- Screens the back of a microphone's circuit board and anchors the cable, so that a tug never reaches the soldered leads.
- Datum: the board's rear face, z backwards.
- Board: 9.8 mm in diameter, clamped from the front by a ring of 8.1 mm bore. This part backs it up and is soldered to its grounded rim.
- Housing: 10 mm bore, ending at z = 5 in a shoulder with a 9.3 mm opening. The clamping force goes into that shoulder.
- Cable: 3.2 mm, two cores with a braided shield, on the axis. The shield must be grounded here.
- A rubber cable sheath starts at z = 11.2.
- Needed: 20,000 a year.

One piece can be screen, spacer and cable anchor if it is turned from a brass that also bends. I use C260, because the tail is crimped after the cable is in.

The cup is 9.9 mm in diameter and 5 mm long, so it fills the space between board and shoulder and carries the clamping force straight through its wall. Its 8.1 mm bore matches the clamping ring on the board's other face, so the board is squeezed and not bent. The bore is 4.2 mm deep, which leaves a 0.8 mm end wall and room for the leads.

The tail is 6 mm long and ends 0.2 mm before the sheath. It starts as a tube 4.8 mm outside and 3.6 mm inside, wide enough for the jacket with the braid folded back. Crimping closes its middle to 2.7 mm, which bites on the 3.2 mm cable and grounds the shield.

The part in CadQuery (millimetres):

```python
"""Shield cup. Carries the board. Its tail is crimped to a waist on the jacket and the folded-back braid, and takes the pull."""

from math import sqrt
import cadquery as cq

END_WALL = 0.8
JOINT_BORE = 8.1
SHIELD_D = 9.9
SHIELD_L = 5
CRIMP_D, CRIMP_L, CRIMP_BORE, CRIMPED_BORE = 4.8, 6, 3.6, 2.7
SHIELD = [(SHIELD_D, 0), (SHIELD_D, SHIELD_L)]

waist = CRIMPED_BORE

end = SHIELD_L + CRIMP_L
bore = [(CRIMP_BORE, SHIELD_L), (waist, SHIELD_L + 1), (waist, end - 1), (CRIMP_BORE, end)]
tail = [(sqrt(CRIMP_D ** 2 - CRIMP_BORE ** 2 + d ** 2), z) for d, z in bore]
joint = [(CRIMP_BORE, SHIELD_L - END_WALL), (JOINT_BORE, SHIELD_L - END_WALL), (JOINT_BORE, 0)]

# Half section as (diameter, z): up the outside, back down the bore
section = SHIELD + tail + bore[::-1] + joint
cup = (
    cq.Workplane("XZ")
    .polyline([(d / 2, z) for d, z in section])
    .close()
    .revolve(360, (0, 0, 0), (0, 1, 0))
)

result = cup
```
